Four driven wheels move a 595 g toy robot over hard indoor floors, and each needs a grippy tread, so 240,000 are wanted a year. The hard wheel has a rim 4.6 mm wide that tapers from 21 to 20.9 mm in diameter, with a 23 mm flange, 0.9 mm thick, at its larger end; the wheel's outer face has 0.5 mm of side room in the foot. The gearbox hangs 11.7 mm below the axle and must clear the floor by at least 1 mm, and each pair of wheels shares up to 51 mN m.

Grip on hard floors calls for a soft tread, and 240,000 a year for a short cycle, so the tyre is injection moulded in TPE, which needs no curing.

The floor clearance sets the diameter. The tyre is moulded at 26 mm and grows to about 26.4 mm when it is stretched over the rim, so the tread stands 13.2 mm from the axle and leaves 1.5 mm under the gearbox.

The bore is about 20.4 mm and tapers with the rim, so the tyre is stretched by some 2.7 % all along and holds itself on. The flange stops it on one side. If one wheel of a pair took the full 51 mN m, the tread would pull 51 / 13.2 = 3.9 N; whether the stretch alone holds that is to be tested.

It is 4.6 mm wide, as the rim is, so it stays within the side room. Both edges of the tread are chamfered, and the mould parts where the chamfer on the flange's side meets the tread. The tread is largest there and touches the floor first, so that line must be free of flash.

The part in build123d (millimetres):

```python
"""Tyre."""

import math
from build123d import *

PIN_DRAFT = 0.6
WHEEL_D, HUB_D, WHEEL_WIDTH, TYRE_STRETCH = 26, 21, 5.5, 0.025
CUT = Mode.SUBTRACT


def slope(degrees):
    return math.tan(math.radians(degrees))


def spot(axis, u, v, h):
    """The point at height h along an axis; u and v are the other two coordinates, in the order x, y, z."""
    return Vector(*{"x": (h, u, v), "y": (u, h, v), "z": (u, v, h)}[axis])


def turned(axis, at, profile):
    """A solid of revolution from (diameter, height) pairs, about the line along an axis through at."""
    across = Vector(*{"x": (0, 0.6, 0.8), "y": (0.6, 0, 0.8), "z": (0.8, 0.6, 0)}[axis])
    ring = [(0, profile[0][1])] * bool(profile[0][0]) + list(profile) + [(0, profile[-1][1])] * bool(profile[-1][0])
    section = Face(Wire.make_polygon([spot(axis, *at, h) + across * (d / 2) for d, h in ring]))
    return Solid.revolve(section, 360, Axis(spot(axis, *at, 0), spot(axis, 0, 0, 1)))


def rod(axis, at, d, start, end, draft=0):
    """A pin, boss or bore of diameter d at start; it narrows toward end by its draft."""
    return turned(axis, at, [(d, start), (d - 2 * slope(draft) * abs(end - start), end)])


with BuildPart() as part:
    add(turned("x", (0, 0), [(WHEEL_D - 0.8, 0.9), (WHEEL_D, 1.4), (WHEEL_D - 0.08, WHEEL_WIDTH - 0.5), (WHEEL_D - 0.8, WHEEL_WIDTH)]))
    add(rod("x", (0, 0), HUB_D * (1 - TYRE_STRETCH), 0, 6, PIN_DRAFT), mode=CUT)

result = part.part
```
